- Lets a temperature probe pass through the wall of a bath of water and glycol, and holds the gland that seals it.
- Datum: the wall's outer face. The wall is 1.2 mm stainless 304 with a 12.2 mm hole.
- Probe sheath: 6 mm across, reaching 30 mm inward.
- Gland: M12 × 1.5, thread 10 mm long, hexagon 17 across flats. Its sealing washer is 16.5 mm outside and 1.5 thick, 1.25 when tightened.
- 20 mm of foam covers the wall outside. The gland must be tightened and replaced without disturbing it.
- Bath from -20 to 20 °C, with up to 205 mm of liquid above the probe. The joint to the wall is permanent and must not trap dirt.
- 1,000 a year.

A 1.2 mm wall can't hold an M12 thread, so the thread goes into a turned boss welded to the wall. Stainless 304 matches the tank and resists the coolant.

A 12 mm spigot centres the boss in its hole. It is as long as the wall is thick, so its end lies flush inside, where it can be fused to the wall without a crevice.

The boss is 24 mm long. That brings its face 4 mm out of the foam, and a spanner reaches the gland's hexagon. The outside diameter is 18 mm; with its 0.5 mm chamfer the face is 17 mm across, just enough for the 16.5 mm washer.

The thread is 11 mm deep and the gland enters 8.75 mm, so the washer seals before the thread runs out. A 10.5 mm bore goes 5 mm further to give the tap room. From there a 6.5 mm bore guides the sheath with 0.5 mm of play.

CAD program (FreeCAD, mm):

```python
"""Probe boss."""

import FreeCAD as App
import Part
from FreeCAD import Vector

PANEL_T = 1.21
TAPPED = 11
PROBE_BOSS_D = 18
SPIGOT_D = 12
BOSS_L = 24


def lathe(profile):
    """Revolves (r, z) corners about the Z axis."""
    points = [Vector(r, 0, z) for r, z in profile]
    face = Part.Face(Part.makePolygon(points + points[:1]))
    return face.revolve(Vector(0, 0, 0), Vector(0, 0, 1), 360)


# M12 x 1.5 for a gland
r = PROBE_BOSS_D / 2
result = lathe([(3.25, -PANEL_T), (SPIGOT_D / 2, -PANEL_T), (SPIGOT_D / 2, 0), (r, 0), (r, BOSS_L - 0.5), (r - 0.5, BOSS_L), (6, BOSS_L),
                (6, BOSS_L - TAPPED), (5.25, BOSS_L - TAPPED), (5.25, BOSS_L - TAPPED - 5), (3.25, BOSS_L - TAPPED - 6.2)])

Part.show(result)
```
